A 40.5 g toy quadcopter stands on four feet and sometimes falls 1.5 m onto one of them, which brings 0.6 J. Each foot goes under a plastic leg whose flat end is an oval of about 9.7 x 8 mm, 4 mm above the floor. From the middle of that end a round spigot, 3 mm across with a 0.3 mm chamfer, points 2.5 mm down. The foot must go on by hand, stay on without adhesive, and not mark or slide on a smooth table. Yearly need: 800,000.

Rubber answers the fall, the grip on the table and the fixing together. The foot is pressed from a weighed charge in a mould that parts at its top face, so any flash lies against the leg.

A blind bore of 2.6 mm stretches over the 3 mm spigot and holds by that grip alone. It is 2.8 mm deep, so the spigot doesn't bottom before the faces meet, and 1.2 mm of rubber remains between the bore and the floor.

The top is an ellipse of 9.2 x 7.2 mm, close to the leg's end. The sides taper to 6.4 x 4.6 mm at the floor, faster over the last 0.7 mm. The taper also lets the foot leave the mould.

The model, in CadQuery:

```python
"""Foot."""

import cadquery as cq

SPIGOT_L = 2.5
FOOT_BORE_D = 2.6
FOOT = [(0, 3.2, 2.3), (0.7, 3.9, 3.0), (4.0, 4.6, 3.6)]  # z, half length, half width


def make_foot():
    (z0, a0, b0), (z1, a1, b1), (z2, a2, b2) = FOOT
    return (
        cq.Workplane("XY", origin=(0, 0, z0))
        .ellipse(a0, b0)
        .workplane(offset=z1 - z0)
        .ellipse(a1, b1)
        .workplane(offset=z2 - z1)
        .ellipse(a2, b2)
        .loft(ruled=True)
        .faces(">Z")
        .workplane(origin=(0, 0, z2))
        .hole(FOOT_BORE_D, SPIGOT_L + 0.3)
    )


result = make_foot()
```
